This shaft drives the lift belt of a small laboratory robot. It turns in two ball bearings of 8 mm bore, whose inner rings lie at 0 to 5 and 35 to 40 mm along the axis; the rings' end faces are 10.6 mm across. Outside the first bearing sits the lift wheel, bore 8, from −21.7 to −1.5 mm, with an M3 set screw at −5.25. Beyond the second, after a 1 mm shim, comes the driven wheel, bore 8, from 41 to 61.2 mm, with an M5 set screw at 44.75. The lift belt pulls sideways with up to 150 N at −15.35 mm, the driven wheel's belt with less at 54.85 mm, and the torque is 0.7 N m. Dry indoor air; 100 a year.

Every bore on the shaft is 8 mm, so it can be one plain diameter if that is strong enough. The belt acts 17.9 mm from the first bearing's middle: 150 × 17.9 = 2,680 N mm, or 53 MPa in an 8 mm round. It is.

The one step is a collar, 10 mm across and 1.5 mm long. It fills the gap between lift wheel and bearing and touches only the inner ring. Both bearing seats lie on the same side of it, so they are turned in one chucking and run true to each other.

Under each set screw a flat is milled 8 mm long and 0.5 mm deep. It stops the wheel slipping and keeps the screw's burr out of the bore. Stainless 303 turns freely and needs no plating. The ends stop just inside the wheels, at 82.5 mm overall.

The model, in CadQuery:

```python
"""Drive shaft. Along z; the brief's 0, the outer face of the first bearing, lies at z = 1. A flat under each pulley's set screw."""

import cadquery as cq

MAST_Y = (1, 41)
SHAFT_D = 8
SHAFT_Y = (-20.5, 62)
SHAFT_FLAT = 0.5
COLLAR_D = 10
SHAFT_FLATS = [(-9, -1), (42.5, 50.5)]


def spun(profile):
    """Revolves a profile of (radius, z) about z."""
    return cq.Workplane("XZ").polyline(profile).close().revolve(360, (0, 0, 0), (0, 1, 0))


r, (first, last), face = SHAFT_D / 2, SHAFT_Y, MAST_Y[0]
shaft = spun([(0, first), (r - 0.5, first), (r, first + 0.5), (r, face - 1.5), (COLLAR_D / 2, face - 1.5), (COLLAR_D / 2, face), (r, face), (r, last - 0.5), (r - 0.5, last), (0, last)])
for z0, z1 in SHAFT_FLATS:
    shaft = shaft.cut(
        cq.Workplane("XY", origin=(r - SHAFT_FLAT, 0, z0))
        .box(SHAFT_FLAT + 1, SHAFT_D, z1 - z0, centered=(False, True, False))
    )

result = shaft
```
